A 7.5 kg battery stands next to a sheet-metal partition in a vehicle's electrics box. Something has to sit between them, so that bumps of 3 g neither chafe the battery nor drive it onto the hardware behind.

The datum is the partition's lower edge, at the middle of its width.
- Partition: 232 mm wide and 110 mm high, with 4 mm outside bend radii along its top and bottom edges. On the side away from the nuts, from 2 mm past the middle outward, it has no top bend and ends at 104 mm.
- Battery face: flat, 232 mm wide, from 10 to 126 mm up, 6 mm from the partition.
- Two nuts, 7.9 mm across, stand out toward the battery at 16 and 88 mm to one side, both 48 mm up. With their screw ends they project 4 mm.

The box is closed but can get damp and warm. One per vehicle, 120 a year.

The gap is 6 mm and the screw ends take 4 of it, so a 6 mm sheet keeps the battery 2 mm clear of them. Two 12 mm holes let the nuts through with 2 mm of room all round.

I choose EPDM rubber because it stands damp and warmth and grips both faces. Pressure is no concern: 7.5 kg at 3 g is 220 N, and over 228 x 94 mm that comes to about 0.01 MPa.

The pad covers 8 to 102 mm of the partition's height. This keeps it on the flat, 4 mm away from both bends, where it would otherwise lift. It is 2 mm short of the partition at each side, and its corners have a 5 mm radius. A laser cuts it from sheet, so the small yearly number needs no cutting die.

CAD program (CadQuery, mm):

```python
"""Pack pad. It keeps the pack off the partition's nuts."""

import cadquery as cq

PACK_PAD_T = 6
PARTITION_W = 232
PARTITION_H = 110
CONVERTER_AT = (52, 48)
CONVERTER_SCREWS = [(-36, 0), (36, 0)]


def shifted(at, spots):
    return [(at[0] + x, at[1] + y) for x, y in spots]


WEB_SCREWS = shifted(CONVERTER_AT, CONVERTER_SCREWS)

pad = (
    cq.Workplane("XY")
    .center(0, PARTITION_H / 2)
    .rect(PARTITION_W - 4, PARTITION_H - 16)
    .extrude(PACK_PAD_T)
    .edges("|Z")
    .fillet(5)
)
pad = pad.cut(cq.Workplane("XY").pushPoints(WEB_SCREWS).circle(12 / 2).extrude(PACK_PAD_T))

result = pad
```
